- 8,000 a year; two of them mesh with each other in the side of a robot's hand and carry the tool-roll drive from one shaft to the next, at 1 to 1.
- Datum: the outer face of the shaft's bearing pair.
- Shaft: 20 mm, ends at 31 mm, with a seat for a 6 x 6 x 16 key centred at 18 mm and an M8 thread in its end.
- Bearings: the inner ring's face reaches to 33 mm diameter. Nothing else holds the inner rings on the shaft. A circlip with a 45 mm opening stands in front of them.
- Distance between shafts: 110 mm.
- Case: floor at 17 mm, walls 60 mm from each axis, cover at 41 mm, hollowed to 48 over the shafts.
- Torque 41 N m at peak, both ways; 2,400 rpm, in grease.
- The shop has no flank grinding.

Equal speeds over 110 mm give 55 teeth of module 2, which measure 114 mm over the tips and leave 3 mm to the case. The teeth are 17 mm wide and carry 41 / 0.055 = 745 N. They start 2 mm above the floor and end 5 mm below the cover.

The pitch line runs at nearly 14 m/s, so the teeth must be accurate without grinding. The blank is turned from tempered 42CrMo4, its bore is ground, and the teeth are hobbed last on that bore.

A 32 mm hub reaches down through the circlip onto the inner ring. The shaft ends 1 mm short of the gear's seat, so one M8 screw with a washer clamps gear and bearings together. The washer sits in a recess 30 mm across and 4 mm deep, which keeps the screw's head inside the cover's hollow. The key stands 2.5 mm into the gear and takes the torque at about 164 MPa.

CAD program (CadQuery, mm):

```python
"""Cheek gear. z runs along the shaft toward the cover; the outer face of the bearing pair, the brief's datum, is at z = 74."""

import math
import cadquery as cq

LEAD_IN = 0.5
KEY_WIDTH, KEY_HUB_DEPTH = 6, 2.8  # DIN 6885 A


def polar(radius, angle):
    return radius * math.cos(math.radians(angle)), radius * math.sin(math.radians(angle))


MODULE, TEETH = 2, 55
BACKLASH = 0.02  # modules, off each gear's teeth
PAIR_END = 74
PRESSURE_ANGLE = math.radians(20)


def half_gap(module, teeth, radius):
    """Half the angle between two involute flanks, in degrees."""
    involute = lambda angle: math.tan(angle) - angle
    base = module * teeth / 2 * math.cos(PRESSURE_ANGLE)
    return math.degrees((math.pi / 2 + BACKLASH) / teeth - involute(PRESSURE_ANGLE) + involute(math.acos(min(base / radius, 1))))


def spur_flank(module, teeth, side):
    """Points from root to tip on one side of a gap on +x."""
    radii = [module * (teeth / 2 + height) for height in (-1.25, -0.85, 0, 1.15)]
    return [polar(radius, side * half_gap(module, teeth, radius)) for radius in radii]


CHEEK_GEAR_START, CHEEK_GEAR_SEAT, CHEEK_GEAR_END = 93, 106, 110
HUB = 32 / 2
TIP = MODULE * (TEETH + 2) / 2
BORE = 20 / 2
RECESS = 30 / 2

# The turned blank, with a lead-in on each outer corner
blank = (
    cq.Workplane("XZ")
    .polyline([
        (HUB - LEAD_IN, PAIR_END),
        (HUB, PAIR_END + LEAD_IN),
        (HUB, CHEEK_GEAR_START),
        (TIP - LEAD_IN, CHEEK_GEAR_START),
        (TIP, CHEEK_GEAR_START + LEAD_IN),
        (TIP, CHEEK_GEAR_END - LEAD_IN),
        (TIP - LEAD_IN, CHEEK_GEAR_END),
        (RECESS + LEAD_IN, CHEEK_GEAR_END),
        (RECESS, CHEEK_GEAR_END - LEAD_IN),
        (RECESS, CHEEK_GEAR_SEAT),
        (BORE + LEAD_IN, CHEEK_GEAR_SEAT),
        (BORE, CHEEK_GEAR_SEAT - LEAD_IN),
        (BORE, PAIR_END + LEAD_IN),
        (BORE + LEAD_IN, PAIR_END),
    ])
    .close()
    .revolve(360, (0, 0, 0), (0, 1, 0))
)

# The gaps; the gear has a tooth on +x
left, right = (spur_flank(MODULE, TEETH, side) for side in (-1, 1))
gap = (
    cq.Workplane("XY", origin=(0, 0, CHEEK_GEAR_START))
    .moveTo(*right[3])
    .threePointArc(right[2], right[1])
    .lineTo(*right[0])
    .lineTo(*left[0])
    .lineTo(*left[1])
    .threePointArc(left[2], left[3])
    .close()
    .extrude(CHEEK_GEAR_END - CHEEK_GEAR_START)
    .solids()
    .val()
)
gaps = (
    cq.Workplane("XY")
    .polarArray(0, 180 / TEETH, 360, TEETH)
    .eachpoint(lambda place: gap.moved(place))
)

keyway = (
    cq.Workplane("XY", origin=(0, 0, PAIR_END))
    .box(BORE + KEY_HUB_DEPTH, KEY_WIDTH, CHEEK_GEAR_SEAT - PAIR_END, centered=(False, True, False))
)

result = blank.cut(gaps).cut(keyway)
```
